- Fixed friction face of a small disc brake, which also carries the circuit boards behind it.
- z = 0 at the friction face, z rearward. A 52 mm disc presses on it with 46 N, at a friction of 0.3.
- It rests on three posts on a 57 mm circle at 60°, 180° and 300°. An M2 screw passes through each post into the brake body.
- A carrier 43 mm across spins through the middle at 3,000 rpm. Behind the plate it widens to 55 mm at z 2.5.
- Board standoffs with M2 studs, 3 mm long, on a 59.5 mm circle at 90°, 210° and 330°.
- A steel armature 63 mm across presses the disc from the front. Its face is at z -1.5, and comes 0.25 mm nearer as the disc wears.
- Cables at 0°, 120° and 240°, in rows up to 11.1 mm wide, from radius 30.5 mm outward. The cover round it has a 65.2 mm bore.
- It comes off from the rear when the disc is worn. 1,500 a year.

Only 2.5 mm lies between the disc and the spinning carrier's flange. A 2 mm plate leaves 0.5 mm of air and still gives the standoffs five turns of M2 thread. Their studs stand 1 mm out in front, outside the disc, and clear the armature by 0.5 mm, or 0.25 mm when the disc is worn. Those threads and a hard-wearing face point to steel, so I laser-cut it from S235, grind both faces flat, drill it in a jig and plate it with nickel.

The 44 mm bore clears the carrier by 0.5 mm. The disc then bears on a ring 4 mm wide, and 46 N over 603 mm² is only 0.08 MPa. The torque on this face is 0.3 × 46 N × 24 mm = 0.33 N m, which the three screwed posts carry.

The screws are countersunk, so their heads do not stand up behind. The plate is 64 mm across inside the cover. Its cable ways are 13 mm wide and stop at radius 29 mm, outside the friction track.

CAD program (FreeCAD, mm):

```python
"""Brake plate."""

import FreeCAD as App
import Part
from FreeCAD import Vector

WAY_ANGLES = 0, 120, 240
WAY_W = 13
WAY_R = 2
WAY_FLOOR = 29
BRAKE_PCD = 57
POST_ANGLES = [a + 60 for a in WAY_ANGLES]
PLATE_D = 64
PLATE_T = 2
PLATE_BORE = 44
POST_BORE = 2.2
SINK_D = 4.5  # ISO 10642 M2
BOARD_PCD = 59.5
BOARD_ANGLES = [a + 90 for a in WAY_ANGLES]


def annulus(bore, d, length):
    """A plain ring."""
    return Part.makeCylinder(d / 2, length).cut(Part.makeCylinder(bore / 2, length))


def around(shape, angles):
    """Copies of a shape, turned about the Z axis."""
    return [shape.rotated(Vector(0, 0, 0), Vector(0, 0, 1), a) for a in angles]


def holes(d, pcd, angles):
    return around(Part.makeCylinder(d / 2, PLATE_T, Vector(pcd / 2, 0, 0)), angles)


def ways(floor):
    """The three cable ways in a rim."""
    way = Part.makeBox(2 * WAY_W, WAY_W, PLATE_T, Vector(floor, -WAY_W / 2, 0))
    upright = [e for e in way.Edges if e.BoundBox.ZLength > PLATE_T / 2]
    return around(way.makeFillet(WAY_R, upright), WAY_ANGLES)


# A 90 degree countersink is as deep as its radius
sink = Part.makeCone(0, SINK_D / 2, SINK_D / 2, Vector(BRAKE_PCD / 2, 0, PLATE_T - SINK_D / 2))

part = annulus(PLATE_BORE, PLATE_D, PLATE_T)
for tool in (
    ways(WAY_FLOOR)
    + holes(POST_BORE, BRAKE_PCD, POST_ANGLES)
    + around(sink, POST_ANGLES)
    + holes(2, BOARD_PCD, BOARD_ANGLES)
):
    part = part.cut(tool)

result = part
Part.show(result)
```
